A toy quadcopter's rotor turns at up to 6,000 rpm while its motor turns at 42,000. Design the large gear. Datum: the shoulder on the rotor shaft where the gear sits, heights upward, mm.

The pinion is brass, module 0.4, 9 teeth, 20 degrees, profile shift +0.4, 4.7 outside, 14.4 from the rotor axis, from height 0.8 to 5.0. The steel shaft has a knurl 3.1 across, from 0 to 4.5. At 5.5 is a ball bearing whose inner ring is 4.2 outside; the gear must push on that ring only, with 0.3 of end play. A guard leaves a space 28.6 across.

Torque is 0.017 N m for long periods and 0.03 at peak. The gear also passes 2 N of lift to the bearing. It runs dry, in some dust. 200,000 a year.

42,000 to 6,000 rpm is 7:1, so 63 teeth. The pinion's shift of +0.4 is matched by −0.4 here, which keeps the centres at 14.4 exactly. The gear comes out 25.7 across, well inside the guard.

Peak tooth force is 30 / 12.6 = 2.4 N, light work for a 3 mm face in acetal. Acetal runs dry against brass and hardly swells with damp, which would eat the clearance. The teeth are thinned by 0.07 for backlash.

The web is 1.2 thick with six 5.2 mm holes to save mass. The hub is bored 3.0 and pressed on the 3.1 knurl. At its top a step 4.2 across ends at 5.2. That leaves the 0.3 of end play and touches only the bearing's inner ring.

Teeth, holes and bore are formed in the same half of the mould, so a mismatch between halves can't make the gear run out.

CAD program (CadQuery, mm):

```python
"""Main gear."""

from math import acos, cos, degrees, pi, radians, sin, tan
import cadquery as cq

LEAD_IN = 0.3
ROOT_R = 0.4  # in the inside corners of mouldings
MODULE = 0.4
GEAR_TEETH = 63
SHIFT = 0.4
PRESSURE_ANGLE = 20
BACKLASH = 0.07  # all off the wheel's teeth; it grows as the nylon housing that holds motor and rotor shaft takes up damp
GEAR_D = MODULE * (GEAR_TEETH + 2 - 2 * SHIFT)
GEAR_Z, GEAR_HUB_D, GEAR_HUB_H, GEAR_FACE, GEAR_FACE_AT, GEAR_WEB, GEAR_RIM_R = 24, 6, 4.6, 3, 1.4, 1.2, 10.7
GEAR_HOLES, GEAR_HOLE_D, GEAR_HOLE_R = 6, 5.2, 7
BEARING_BORE = 3
RACE_D = 4.2
END_PLAY = 0.3
DECK_Z = 29.5


def lean(height, angle):
    """How far a wall at that angle leans over that height."""
    return abs(height) * tan(radians(angle))


def polar(r, angle):
    return r * cos(radians(angle)), r * sin(radians(angle))


def post(d, z0, z1, draft):
    """A boss or a cored hole, d across at z0, that narrows toward z1."""
    origin, way = cq.Vector(0, 0, z0), cq.Vector(0, 0, 1 if z1 > z0 else -1)
    if not draft:
        return cq.Solid.makeCylinder(d / 2, abs(z1 - z0), origin, way)
    return cq.Solid.makeCone(d / 2, d / 2 - lean(z1 - z0, draft), abs(z1 - z0), origin, way)


def mouth(d, z, way):
    """The lead-in of a bore of diameter d that runs from z up (1) or down (-1)."""
    return post(d + 2 * LEAD_IN, z, z + way * 2 * LEAD_IN, 45)


def toothed(teeth, shift, outside, backlash, phase, z):
    """The outline of an involute spur gear of that outside diameter, its teeth thinned by the backlash, with a tooth at that angle."""
    pitch_r, pressure = MODULE * teeth / 2, radians(PRESSURE_ANGLE)
    base, tip, root = pitch_r * cos(pressure), outside / 2, pitch_r - MODULE * (1.25 - shift)
    thick = MODULE * (pi / 2 + 2 * shift * tan(pressure)) - backlash
    middle, step = (root + tip) / 2, 360 / teeth

    def half_angle(r):
        roll = acos(base / r)
        return degrees(thick / (2 * pitch_r) + tan(pressure) - pressure - tan(roll) + roll)

    outline = cq.Workplane("XY", origin=(0, 0, z)).moveTo(*polar(root, phase - half_angle(root)))
    for k in range(teeth):
        at = phase + k * step
        outline = (
            outline
            .threePointArc(polar(middle, at - half_angle(middle)), polar(tip, at - half_angle(tip)))
            .threePointArc(polar(tip, at), polar(tip, at + half_angle(tip)))
            .threePointArc(polar(middle, at + half_angle(middle)), polar(root, at + half_angle(root)))
            .threePointArc(polar(root, at + step / 2), polar(root, at + step - half_angle(root)))
        )
    return outline.close()


web_z, top = GEAR_FACE_AT + (GEAR_FACE - GEAR_WEB) / 2, DECK_Z - END_PLAY - GEAR_Z
gear = (
    toothed(GEAR_TEETH, -SHIFT, GEAR_D, BACKLASH, 180 + 180 / GEAR_TEETH, GEAR_FACE_AT)
    .extrude(GEAR_FACE)
    .cut(post(2 * GEAR_RIM_R, GEAR_FACE_AT, web_z, 5))
    .cut(post(2 * GEAR_RIM_R, GEAR_FACE_AT + GEAR_FACE, web_z + GEAR_WEB, 5))
    .union(post(GEAR_HUB_D, web_z, 0, 1))
    .union(post(GEAR_HUB_D, web_z, GEAR_HUB_H, 1))
)
gear = (
    gear.edges("%CIRCLE")
    .filter(lambda e: web_z - 0.01 < e.Center().z < web_z + GEAR_WEB + 0.01)
    .fillet(ROOT_R)
)
gear = gear.union(post(RACE_D, GEAR_HUB_H, top, 0))  # bears on the lower bearing's inner ring

holes = cq.Workplane("XY").polarArray(GEAR_HOLE_R, 0, 360, GEAR_HOLES).circle(GEAR_HOLE_D / 2).extrude(top)
result = gear.cut(holes).cut(post(BEARING_BORE, 0, top, 0)).cut(mouth(BEARING_BORE, 0, 1))
```
